Air from a small sweeping robot's fan leaves through this piece at the rear. Datum: body centre on the floor, y forward, z up.

- Body shell: an opening 54 mm wide, from the lower edge at z 4 to z 46. Outside radius 90 mm, inside 88.8, both about 0.5 less at the top. Above z 46 its wall stands back at radius 87.
- Base plate: radius 88.55 mm up to z 8.7.
- Fan casing: open on top at z 40 behind the dust tray, whose rear wall stands at y -72. There it spans x -34 to 27, and this piece has to close it.
- Flow about 1.3 l/s, of which little pressure may be lost.
- Small fingers must stay out.
- It should hold without screws once the shell is on.
- Indoors, dusty air. 200,000 a year.

The face follows the shell's curve, so ABS is moulded along y: slots and roof all point that way, and no slide is needed.

Two rows of seven slots, 2.3 mm wide, keep fingers out. Below the casing's top at z 40 they leave 7 x 2.3 x (14.9 + 12.4) = 440 mm². At 1.3 l/s the air passes at 3 m/s, which costs only a few pascals. A 2 mm bar between the rows ties the thin strips together.

A shelf at z 40 reaches forward from the face and thins from 1.35 to 1 mm, so that it draws. It covers the casing and ends at the tray, so that little air escapes upward into the body.

On both sides a wing 1 mm thick reaches more than 2 mm behind the shell's wall. The shell traps the piece by these wings as it comes down, without a screw.

CAD program (FreeCAD, mm):

```python
"""Grille."""

import FreeCAD as App
import Part
from FreeCAD import Vector
from math import radians, tan

WALL, THIN = 1.2, 1.0
DRAFT, DEEP_DRAFT = 1.0, 0.6
BODY_R, SKIRT_Z = 90, 4
RIM_R = 89.5
DECK_Z = 52
EXHAUST_W, EXHAUST_R, EXHAUST_TOP = 54, 87, 46
SLOT_PITCH, SLOT_W, SLOT_COUNT = 6.5, 2.3, 7
BASE_RIM_Z = 8.7
BASE_R = BODY_R - WALL - 0.25
TRAY_R = 74.5
TRAY_BACK = -71
TRAY_Z = 30.6
VOLUTE_R = (30, 35)
HUMP_Z = 40


def disc(radius, z0, z1):
    return Part.makeCylinder(radius, z1 - z0, Vector(0, 0, z0))


def block(x, y, z0, z1):
    """A box that spans x and y, from z0 to z1."""
    return Part.makeBox(x[1] - x[0], y[1] - y[0], z1 - z0, Vector(x[0], y[0], z0))


def around(middle, size):
    return (middle - size / 2, middle + size / 2)


def turned(points):
    """A section in radius and z, revolved about z."""
    corners = [Vector(r, 0, z) for r, z in points]
    section = Part.Face(Part.makePolygon(corners + corners[:1]))
    return section.revolve(Vector(0, 0, 0), Vector(0, 0, 1), 360)


def lean(height, draft=DRAFT):
    return height * tan(radians(draft))


def exhaust_plan(radius, width, z0, z1):
    """What lies behind the body's circle of that radius, over that width."""
    return block(around(0, width), (-BODY_R - 5, -BODY_R / 2), z0, z1).cut(disc(radius, z0, z1))


def exhaust_slots(z0, z1):
    slots = []
    for k in range(SLOT_COUNT):
        x = (k - (SLOT_COUNT - 1) / 2) * SLOT_PITCH
        slot = block(around(x, SLOT_W), around(-BODY_R, 20), z0, z1)
        slots.append(slot.cut(disc(EXHAUST_R, z0, z1)))
    return slots


def grille_form(depth):
    """The grille as a solid, so deep under its outside. It is open toward the fan."""
    face = [(BODY_R - 0.15 - depth, SKIRT_Z), (RIM_R - 0.15 - depth, EXHAUST_TOP - 0.1 - depth)]
    form = turned([(TRAY_R, SKIRT_Z), *face, (TRAY_R, face[1][1] + lean(15) * (-1 if depth else 1))])
    return form.common(block(around(0, EXHAUST_W - 0.4 - 2 * depth), (-BODY_R - 1, -BODY_R / 2), 0, DECK_Z))


def roof_section(y, inset):
    x0, x1 = -VOLUTE_R[1] - THIN + inset, EXHAUST_W / 2 - 0.2 + THIN - inset
    z0, z1 = HUMP_Z + inset, HUMP_Z + THIN + 0.35 - inset
    return Part.makePolygon([Vector(x0, y, z0), Vector(x1, y, z0), Vector(x1, y, z1), Vector(x0, y, z1), Vector(x0, y, z0)])


def make_grille():
    half, back = EXHAUST_W / 2 - 0.2, BASE_R - 0.4

    # it closes the fan's casing behind the tray
    y = -(BODY_R - 1)
    roof = Part.makeLoft([roof_section(y, 0), roof_section(y + 24, lean(24, DEEP_DRAFT))], True, True)
    plate = disc(RIM_R - 0.4, 0, DECK_Z).common(block((-half, half), (-BODY_R, 0), 0, DECK_Z))
    tray = disc(TRAY_R + THIN, 0, DECK_Z).common(block((-BODY_R, BODY_R), (TRAY_BACK - THIN, 0), 0, DECK_Z))
    roof = roof.common(disc(back, 0, DECK_Z).fuse(plate)).cut(tray)

    grille = grille_form(0).cut(grille_form(THIN + 0.1))
    grille = grille.cut(disc(EXHAUST_R - WALL - 0.4, 0, DECK_Z))
    grille = grille.cut(disc(back - THIN, 0, EXHAUST_TOP - WALL - 0.2))
    grille = grille.cut(disc(BASE_R + 0.2, 0, BASE_RIM_Z))

    # wings behind the shell's wall
    z0, z1 = BASE_RIM_Z, EXHAUST_TOP - WALL - 0.4
    wings = exhaust_plan(back - THIN, 2 * half + 6, z0, z1).common(disc(back, z0, z1))
    wings = wings.cut(block((-half + THIN, half - THIN), (-BODY_R, 0), z0, z1))
    grille = grille.fuse(wings).removeSplitter()

    for slot in exhaust_slots(BASE_RIM_Z + 2, TRAY_Z - 5) + exhaust_slots(TRAY_Z - 3, EXHAUST_TOP + 1):
        grille = grille.cut(slot)
    return grille.fuse(roof).removeSplitter()


result = make_grille()
Part.show(result)
```
